The crank turns a servo's motion into the push and pull of a rover's two tie rods, and also ends the steering's travel. Datum: servo axis, y forwards, x across.

- Servo horn: 10 mm pilot and four M4 threads on a 20 mm circle, at 45 degrees to the axes.
- Tie rods: M6 screws through their ball joints at x = ±12, y = 85.
- Stop: a frame plate lies across, from y = 125.7 to 132, with a window whose edges are at x = ±55.5. The crank must meet an edge at 21 degrees to either side.
- A pan's wall at y = 47 to 49 has a notch from x = -45 to 45, through which the crank swings.
- Torque: the servo's clutch slips at 18 N m. A 2 kN kerb blow on one wheel at full lock puts 250 N m into the stop.
- Outdoors, with spray. One a year.

All connections lie in one plane, so a flat plate does the job: 6.35 mm aluminium 6061-T6, laser-cut, with the pilot reamed and the screw holes drilled in a jig.

A nose runs forward through the window and acts as the stop. Its round end has a 6 mm radius about y = 138: 138 sin 21° + 6 = 55.5 mm, exactly the window's edge. The round end makes the same contact on both sides.

The body is up to 34 mm wide where it passes the notch. At full lock its flank reaches 49 tan 21° + 17 / cos 21° = 37 mm, 8 mm inside the notch. Around the tie rods it widens to 42 mm, which leaves 6 mm beside each hole.

The servo's 18 N m is easy; the kerb load sets the nose's width. A nose 12 mm wide throughout has a modulus of 152 mm³. At a yield of 240 MPa it carries 36.6 N m, 32 mm behind the contact: 1.15 kN, or 158 N m about the servo. That is 92 N m short of the kerb's blow, which would bend it. The nose therefore tapers, from 20 mm wide at y = 101 to its 12 mm round end. The kerb's 250 N m is 1.81 kN across the nose, or 67 N m at y = 101, where the modulus is 423 mm³: 158 MPa, two thirds of the yield. The stop still meets the window's edge at 21 degrees.

The model, in build123d:

```python
"""Steering crank."""

import math
from functools import cache
from build123d import *

PLATE = 6.35
LEAD_IN = 0.4
CLEAR = {2.2: 2.6, 2.5: 2.9, 4: 4.5, 5: 5.5, 6: 6.6}
CRANK_NOSE = 138
CRANK_NOSE_R = 6
CRANK_NOSE_ROOT = 20  # the nose's width at its root, for a kerb blow at full lock
CRANK_R = 85
CRANK_HALF = 12
HORN_SCREW = 10
BALL_HOLE = 6.1
Z = Vector(0, 0, 1)
BOTH = (-1, 1)
ON = (Align.CENTER, Align.CENTER, Align.MIN)
CUT = Mode.SUBTRACT


def facing(point, way, across=None):
    """The place at a point whose z axis looks along way."""
    return Plane(origin=point, x_dir=across, z_dir=way).location


def polar(r, degrees, centre=(0, 0)):
    return centre[0] + r * math.cos(math.radians(degrees)), centre[1] + r * math.sin(math.radians(degrees))


def bolt_square(pcd):
    return [polar(pcd / 2, 45 + 90 * k) for k in range(4)]


def boss(d, length, way, *points, mode=Mode.ADD):
    with Locations(*[facing(p, way) for p in points]):
        Cylinder(d / 2, length, align=ON, mode=mode)


def drill(d, depth, way, *points):
    boss(d, depth, way, *points, mode=CUT)


def lead_in(d, way, *points):
    """The chamfer at the mouth of a bore."""
    with Locations(*[facing(p, way) for p in points]):
        Cone(d / 2 + LEAD_IN, d / 2, LEAD_IN, align=ON, mode=CUT)


def reamed(d, z0, z1, *points):
    """A reamed or bored hole along z, with a lead-in at each end."""
    drill(d, z1 - z0, Z, *[(*p, z0) for p in points])
    lead_in(d, Z, *[(*p, z0) for p in points])
    lead_in(d, -Z, *[(*p, z1) for p in points])


def outline(*corners):
    """A closed sketch through (x, y) or (x, y, corner radius)."""
    area = sum(a[0] * b[1] - a[1] * b[0] for a, b in zip(corners, corners[1:] + corners[:1]))
    with BuildSketch() as shape:
        Polygon(*[c[:2] for c in corners[::1 if area > 0 else -1]], align=None)
        for c in corners:
            if len(c) > 2 and c[2]:
                fillet(shape.vertices().sort_by_distance((c[0], c[1], 0))[0], c[2])
    return shape.sketch


def symmetric(*half):
    """An outline that is the same on both sides of its y axis."""
    return outline(*half, *[(-c[0], *c[1:]) for c in half[::-1] if c[0]])


HORN_PILOT = 10


@cache
def make_steering_crank():
    """On the servo's horn; its nose is the lock stop"""
    with BuildPart() as crank:
        extrude(symmetric((16, -16, 12), (16, CRANK_R - 30, 20), (CRANK_HALF + 9, CRANK_R - 8, 8), (CRANK_HALF + 9, CRANK_R + 9, 8), (CRANK_NOSE_ROOT / 2, CRANK_R + 16, 8), (CRANK_NOSE_R, CRANK_NOSE)), PLATE)
        boss(2 * CRANK_NOSE_R, PLATE, Z, (0, CRANK_NOSE, 0))
        reamed(HORN_PILOT, 0, PLATE, (0, 0))
        drill(CLEAR[4], PLATE, Z, *[(*p, 0) for p in bolt_square(2 * HORN_SCREW)])
        drill(BALL_HOLE, PLATE, Z, *[(s * CRANK_HALF, CRANK_R, 0) for s in BOTH])
    return crank.part


result = make_steering_crank()
```
